A square-cut post, 76.2 x 50.8 mm, leans back 15 degrees and carries the suction heads of an underwater crawler, and this part closes its lower end and holds an altimeter that looks down at the floor. From the post's axis, the plug in the post's end offers two M5 threads 25 mm to the left and right and a 32 mm bore in the middle for the lead, the 70 g altimeter has an M16x1.5 thread 10 mm long and a 28 mm body, and two M4 screws are to stand beside the post, parallel to it, at 43 mm left and right. The heads leave 84 mm free on either side; it works in salt water, hands touch it when the heads are serviced, and one is needed per machine, 20 a year.

The part only has to cover the post's end and hold a light sensor, so a flat plate does it: 6061-T6, 6.35 mm thick, laser-cut, tapped, tumbled and anodised.

It measures 96 x 64 mm with 5 mm corners. That overlaps the post by about 10 mm to the left and right, enough to take the M4 threads at 43 mm clear of the post's wall, and it stays well inside the 84 mm.

The altimeter screws into the middle. Square to the leaning post, it looks 15 degrees ahead of plumb, so over a level floor it reads up to 3.5% more than the height. The plate gives its M16x1.5 thread four turns, and the rest of the thread stands in the plug's bore, where the lead goes up. Two 5.5 mm holes at 25 mm take the screws into the plug; they lie outside the 28 mm body, so the plate comes off with the sensor in place.

The model, in build123d:

```python
"""Foot plate. z = 0 lies on the post's end, and z points down along the post's axis, toward the altimeter."""

from build123d import *

CLEAR = {3: 3.4, 4: 4.5, 5: 5.5, 6: 6.6, 8: 9, 10: 11, 12: 13}
PLATE = 6.35
PLUG_SCREW_X = 25
FOOT_W, FOOT_D, FOOT_END_X = 96, 64, 43
SIDES = (-1, 1)  # left, right
FLIP = Rot(180, 0, 0)
FROM_TOP = (Align.CENTER, Align.CENTER, Align.MAX)


def circle(pcd, z, count, start=0, down=False):
    return [Rot(0, 0, start + 360 * k / count) * Pos(pcd / 2, 0, z) * (FLIP if down else Pos()) for k in range(count)]


def each(frames, places):
    return [frame * place for frame in frames for place in places]


def sunk(places, depth):
    return each(places, [Pos(0, 0, -depth)])


def holes(places, d, depth):
    with Locations(*sunk(places, -0.2)):
        Cylinder(d / 2, depth + 0.2, align=FROM_TOP, mode=Mode.SUBTRACT)


PLUG_END_HOLES = [Pos(s * PLUG_SCREW_X, 0, 0) for s in SIDES]
FOOT_END_HOLES = circle(2 * FOOT_END_X, PLATE, 2)

with BuildPart() as foot:
    with BuildSketch():
        RectangleRounded(FOOT_W, FOOT_D, 5)
    extrude(amount=PLATE)
    holes(sunk(PLUG_END_HOLES, -PLATE), CLEAR[5], PLATE)
    holes([Pos(0, 0, PLATE)], 16, PLATE)
    holes(FOOT_END_HOLES, 4, PLATE)

result = foot.part
```
